Between a robot joint's reducer and the next link of the arm, this piece passes on up to 200 N m. From the reducer's output face, plus toward the link, the output is 76 mm across with twelve M4 threads on a 57 mm circle; round it a fixed nose, 90 mm across, begins at -1, and a 35 mm shaft spinning at 3,000 rpm reaches +0.5. The link has a 106 mm bore from -6.5 to +6 with eight M4 screws entering radially at 0, evenly spaced, and behind it room for screw heads within 67 mm; a cable tube of 20 mm diameter, with a 24 mm shoulder on the reducer's side, must stand square on the axis, and 30 are needed a year.

The twelve screws pull through small heads. At about 6.5 kN each, which takes class 12.9, a 7 mm head round a 4.5 mm hole presses with some 290 MPa, which would dent softer aluminium, so I use 7075-T6. Their grip carries 12 x 6,500 x 0.15 x 0.0285 = 333 N m by friction, above the 200 asked.

The plate under the reducer is 6 mm thick. A rim 7 mm wide stands up round it, and the radial screws' threads lie half in this rim and half in the plate's edge. At 200 N m each of the eight takes about 470 N.

The outside is 105.9 mm, an easy slide into the link. A step 0.7 mm high centres the reducer's output and stays 0.3 mm short of the fixed nose, and the rim's 92 mm inside clears that nose by 1 mm. A recess 39 mm wide and 1.2 deep keeps off the spinning shaft, and its floor squares the tube's shoulder over a 20.03 mm bore.

Spigot, step and bore are turned in one chucking, so they share an axis. The holes follow in a jig.

The model, in build123d:

```python
"""Large output flange. The reducer's output face lies at z = -7, and z points away from the link."""

import math
from types import SimpleNamespace
from build123d import *

SPIGOT_PLAY = 0.03
JOINT_GAP = 0.5
LARGE = SimpleNamespace(
    name="Large", d=121, neck_d=119, axis=63, neck=74, rim=99.5, cap=127, cap_slope=9, cap_r=12, band=12, band_d=117,
    spigot=106, spigot_play=0.1, spigot_l=12.5, radials=8, radial_at=6.5, radial_l=12, screw=4,
    seat=14, flange_d=115, flange_t=9, pcd=102, bolts=12, bolt="Cap screw", bolt_l=20, front_d=90, body_d=90, body_l=27.5, out_z=21, out_d=76, out_pcd=57, out_l=10,  # strain wave unit, size 25
    hollow=29, shaft_d=35, input_d=42, input_l=33.5,
    stator_d=85, stack=23, winding=5, stator_bore=63, stator_rim=2.2, rotor_bore=51, stack_z=48.5,  # frameless motor 85 x 23
    carrier_t=4, carrier_d=95, carrier_back=91, ring_d=96, ring_l=13, wall_z=77.5, back_z=85.5, lead_r=36.5,
    bearing=(30, 42, 7), socket_d=54, shaft_bore=23, tail_d=28, tube=(24, 16), tube_bearing=(20, 27, 4), tube_bearing_z=66,
    brake_d=64, brake_t=11, brake_pcd=56, brake_screw=16, ring_od=44, post=3, post_pcd=76, posts=(16, 8, 5), cap_washer=6, board_d=98, board_flat=45, board_hole=24,
    plugs={"tube power": (-12, 0, 0), "neck power": (37, 0, 0), "tube bus": (0, 17, 270), "neck bus": (36, 14, 0),  # the mouths on the board: x, y, and the way they face
           "motor": (18.4, -21.5, 180), "thermistor": (-26, -30, 180), "brake": (-36, 16, 180), "encoder": (0, 40, 90)},
    motor_lead=2.2, cable_x=50, link=(86, 3), collar=30, plug=30)
SUNK_UNDER = 0.2  # the heads round a neck lie this far under the band
PITCH = {2.5: 0.45, 3: 0.5, 4: 0.7, 5: 0.8, 6: 1, 8: 1.25, 10: 1.5, 12: 1.75}
CORE = {2.5: 2.05, 3: 2.5, 4: 3.3, 5: 4.2, 6: 5, 8: 6.8, 10: 8.5, 12: 10.2}
CLEAR = {2.5: 2.9, 3: 3.4, 4: 4.5, 5: 5.5, 6: 6.6, 8: 9, 10: 11, 12: 13.5}
BREAK = 0.5  # lead-in on turned edges and bores
DOWN = (Align.CENTER, Align.CENTER, Align.MAX)
Z = Vector(0, 0, 1)


def at(origin, z, x=None):
    """A place whose z points along z."""
    return Location(Plane(origin, x_dir=x, z_dir=z))


def polar(radius, angle):
    return radius * math.cos(math.radians(angle)), radius * math.sin(math.radians(angle))


def circle_of(pcd, count, start=0):
    return [polar(pcd / 2, start + k * 360 / count) for k in range(count)]


def bore(d, depth):
    Cylinder(d / 2, depth, align=DOWN, mode=Mode.SUBTRACT)


def pilot_depth(m, depth):
    return depth + 3 * PITCH[m]


def tapped(m, depth):
    """A blind thread, with its core hole drilled on."""
    bore(m, depth)
    bore(CORE[m], pilot_depth(m, depth))


def broken(profile, edge=BREAK):
    """A turned section, (r, z) anticlockwise, with a chamfer on each square outside corner."""
    out = []
    for a, b, c in zip(profile[-1:] + profile, profile, profile[1:] + profile):
        before, after = Vector(b) - Vector(a), Vector(c) - Vector(b)
        size = min(edge, 0.3 * before.length, 0.3 * after.length)
        if b[0] > 0 and before.normalized().cross(after.normalized()).Z > 0.99 and size >= 0.2:
            size = round(size, 1)
            out += [tuple(Vector(b) - before.normalized() * size)[:2], tuple(Vector(b) + after.normalized() * size)[:2]]
        else:
            out.append(b)
    return out


def spin(profile, mode=Mode.ADD, blends=None):
    """Revolves a section (r, z) about z. blends: a radius for some of its corners."""
    with BuildSketch(Plane.XZ) as section:
        Polygon(*profile, align=None)
        for point, radius in (blends or {}).items():
            fillet(section.vertices().sort_by_distance(point)[0], radius)
    revolve(section.sketch, Axis.Z, mode=mode)


def radial_places(j, z, d=None):
    """The heads of the screws that hold a spigot; z points outward."""
    return [at((x, y, z), (x, y, 0), Z) for x, y in circle_of(d or j.band_d - 2 * SUNK_UNDER, j.radials, 180 / j.radials)]


def spigot_d(j):
    return j.spigot - j.spigot_play


def radial_depth(j):
    return (j.spigot - j.front_d) / 2 + 0.5


def radial_threads(j, z):
    with Locations(*radial_places(j, z, j.spigot)):
        tapped(j.screw, radial_depth(j))


def output_z(j):
    return j.seat - j.out_z


def flange_back(j):
    return -JOINT_GAP - j.spigot_l


def flange_floor(j):
    return output_z(j) - 1.2


def output_section(j):
    face, tube, recess = output_z(j), (j.tube_bearing[0] + SPIGOT_PLAY) / 2, j.front_d / 2 + 1
    return broken([(tube, flange_back(j)), (spigot_d(j) / 2, flange_back(j)), (spigot_d(j) / 2, -1), (recess, -1), (recess, face + 0.7), (j.out_d / 2 + 0.02, face + 0.7),
                   (j.out_d / 2 + 0.02, face), (j.shaft_d / 2 + 2, face), (j.shaft_d / 2 + 2, flange_floor(j)), (tube, flange_floor(j))])


j = LARGE

with BuildPart() as flange:
    spin(output_section(j))
    with Locations((0, 0, output_z(j))), PolarLocations(j.out_pcd / 2, j.bolts):
        bore(CLEAR[j.screw], j.spigot_l)
    radial_threads(j, -JOINT_GAP - j.radial_at)

result = flange.part
```
